Inside a robot's battery, a block of upright round cells weighing 2.05 kg must not rattle against the lid. Between the lid's flat aluminium plate, 101 mm wide and 28 mm high, and the nearest row of cells there is a gap of 1.6 mm. That row has five cells of 18.55 mm diameter, spaced 19 mm apart and centred on the plate. The part fills this gap, takes up the tolerances of case and cells, and stays put when the lid is off. It is dry in there and warm in use. 200 a year.

Something soft and too thick for the gap does this job: self-adhesive open-cell foam, 3 mm as cut, is squeezed by 1.4 mm where the cells touch it. The moulded case is 153 mm deep inside and can come out 0.5 mm deeper. Foam of 2 mm presses only until the gap has grown by 0.4 mm, so that alone would leave the row 0.1 mm loose. At 3 mm the foam still presses by 0.9 mm in the deepest case, and in one 0.5 mm too shallow it is squeezed by 1.9 mm, which a soft open-cell foam allows with the lid closed by hand. The outline is 90 x 26 mm. The outer cells touch 38 mm from the middle, so the pad reaches 7 mm past them, and it stays inside the plate's edges all round, so the adhesive is fully backed. Corners of 1 mm are less likely to peel than sharp ones. A steel-rule die cuts it from sheet in one stroke.

CAD program (CadQuery, mm):

```python
"""Cell pad."""

import cadquery as cq

PACK_PAD = (90, 26, 3)  # width, height, thickness as cut; the cells squeeze this soft open-cell foam to 1.6

size = PACK_PAD
r = 1

result = (
    cq.Workplane("XY")
    .box(*size, centered=(True, True, False))
    .edges("|Z")
    .fillet(r)
)
```
